Fourteen magnets spin round the stator of a drone motor at up to 14,500 rpm. This ring holds them and closes their magnetic circuit. Heights are in mm from the motor's foot.

- Magnets: inside, at outer radius 16.95, each 19 degrees wide, from 8.5 to 23.5. They put about 1.1 T into the gap at radius 15.75, and go in from below as one set.
- Cap: an aluminium spigot of 34.08 diameter, from 22 to 25.5, which enters from above and stays for good. Up to 23.5 it is notched for the magnets, and only ribs between them are left. Its 37 diameter shoulder rests on the ring at 25.5.
- Fixed base below: top at 5, out to radius 19.5.

The ring must not saturate, yet every gram spins. Each magnet weighs 0.73 g. The outside sees dust and damp grass. 8,000 a year.

The ring has to be magnetic, so it is low-carbon steel, S355. It is turned from tube, which wastes less than solid bar, and painted with the bore masked for the adhesive.

The wall follows from the flux. Half a magnet sends 1.1 T x 2.6 mm x 15 mm round each way. Through a 1.5 mm wall over the ring's 19.5 mm length that makes about 1.5 T. A 1 mm wall would reach 2.2 T and saturate.

The bore is 34 mm. It leaves 0.05 mm for glue behind the magnets and a 0.08 mm press on the cap. The outside is 37 mm, flush with the cap. At full speed each magnet pushes outward with about 27 N, so the steel carries it and not the glue.

The ring ends at 6 mm, 1 mm above the base. Over its lowest 2 mm the bore flares to 35.2 mm, which leads the magnet set in and takes weight off where no magnet sits.

The model, in build123d:

```python
"""Flux ring."""

from build123d import *

BELL_D = 37
LEAD_IN = 0.3
RING_BORE, Z_RING, Z_RING_TOP = 34, 6, 25.5  # the wall carries the magnets' flux unsaturated
SKIRT_BORE, SKIRT_L = 35.2, 2  # below the magnets the bore flares, and leads them in


def section(points):
    """The half section (radius, z) of a round piece."""
    with BuildSketch(Plane.XZ) as sketch:
        Polygon(*points, align=None)
    return sketch.sketch


inner, outer = RING_BORE / 2, BELL_D / 2
with BuildPart() as ring:
    revolve(section([(SKIRT_BORE / 2, Z_RING), (outer - LEAD_IN, Z_RING), (outer, Z_RING + LEAD_IN), (outer, Z_RING_TOP), (inner + LEAD_IN, Z_RING_TOP),
                     (inner, Z_RING_TOP - LEAD_IN), (inner, Z_RING + SKIRT_L)]), Axis.Z)

result = ring.part
```
